A finger on a body-powered hand is pulled closed by a tendon and needs something to open it again. Please design the return spring for its knuckle.

It sits in a round pocket in the fixed tongue, 10.8 mm across, round a hub of 7.5 mm. From the pocket's floor to the cheek of the moving fork there are 5.8 mm. Over a third of a turn, from the palm side on past the wrist side, the floor stands 0.45 mm higher. A straight slot, 1.1 mm wide, leaves the top of the pocket toward the wrist and can hold an end 7.5 mm long. The moving fork can be pushed at up to 12 mm from the tangent point of the coil; its groove for that end points 62 degrees toward the palm from the finger's axis.

The knuckle turns 90 degrees. The finger's own weight makes 8 N mm, and the straight finger should be held with about twice that. Closed, the spring should take no more than 45 N mm from the grip. The joint is open to rain and tap water, and works many times a day.

The torque may rise from 16 to 45 N mm over 90 degrees, so the spring must be soft and well wound up before the finger moves. A torsion coil does that in the room round the hub.

I use 0.75 mm stainless 301 spring wire, 6.3 turns at a mean diameter of 9.2 mm. Its rate is 190 000 × 0.75⁴ / (64 × 9.2 × 6.3) = 16 N mm per radian. Wound 57 degrees from free with the finger straight, it gives 16 N mm; at 147 degrees, closed, it gives 42. The wire then sees about 1000 MPa in bending, before its curvature is counted.

At a pitch of 0.76 mm the turns lie all but closed, and the coil is 5.5 mm long. Its first turn climbs over the raised part of the floor with nothing to spare, which leaves 0.2 mm at the cheek for it to grow as it winds up; from half bent to closed it grows by an eighth of a turn, or 0.1 mm. Its inside is 8.45 mm half bent, so it still clears the hub when it tightens. The fixed leg is 7 mm and lies in the slot; the moving leg is 10.5 mm. It is wound right-handed, so that closing the finger winds it up.

The part in CadQuery (millimetres):

```python
"""Knuckle spring, drawn with the finger half bent, when it is wound up by 102 degrees.

Free, as it is to be made, it has 6.0 turns at a mean diameter of 9.6 mm, and LEG_ANGLE is 5 degrees.
Origin on the knuckle's axis, X toward the fingertip, Y along the axis, Z out of the back of the hand; the pocket's floor is at Y = -0.1.
"""

import math
import cadquery as cq

KNUCKLE_SPRING = (0.75, 6, 0.76, 1)  # wire, coils, pitch, way: 1 if its tongue points to the fingertip, else -1
COIL_R = 4.6
FIXED_LEG = 7
MOVING_LEG = 10.5
LEG_ANGLE = 107
COIL_START = 0.35


def polar(radius, angle):
    return radius * math.cos(math.radians(angle)), radius * math.sin(math.radians(angle))


def bent(radius, angle):
    """A point of a side view, at an angle from the link's axis toward the palm."""
    return polar(radius, -angle)


def spring_path(coils, pitch, way):
    """Fixed leg, coils about Y and moving leg, as the spring sits in its tongue."""
    plane = cq.Plane(origin=(0, COIL_START, 0), xDir=(0, 0, 1), normal=(0, 1, 0))
    height = pitch * (coils + LEG_ANGLE / 360)
    coil = cq.Wire.makeHelix(pitch, height, COIL_R, lefthand=way < 0).Edges()[0]
    cuts = [coil.paramAt(k / coils) for k in range(coils + 1)]
    turns = [coil.trim(a, b).moved(plane.location) for a, b in zip(cuts, cuts[1:])]
    start, end = turns[0].startPoint(), turns[-1].endPoint()
    x, z = bent(MOVING_LEG, LEG_ANGLE)
    fixed = cq.Edge.makeLine(start - cq.Vector(way * FIXED_LEG, 0, 0), start)
    moving = cq.Edge.makeLine(end, end + cq.Vector(way * x, 0, z))
    return [fixed, *turns, moving]


wire, coils, pitch, way = KNUCKLE_SPRING

path = spring_path(coils, pitch, way)
result = (
    cq.Workplane("YZ", origin=path[0].startPoint().toTuple())
    .circle(wire / 2)
    .sweep(cq.Wire.assembleEdges(path), transition="transformed")
)
```
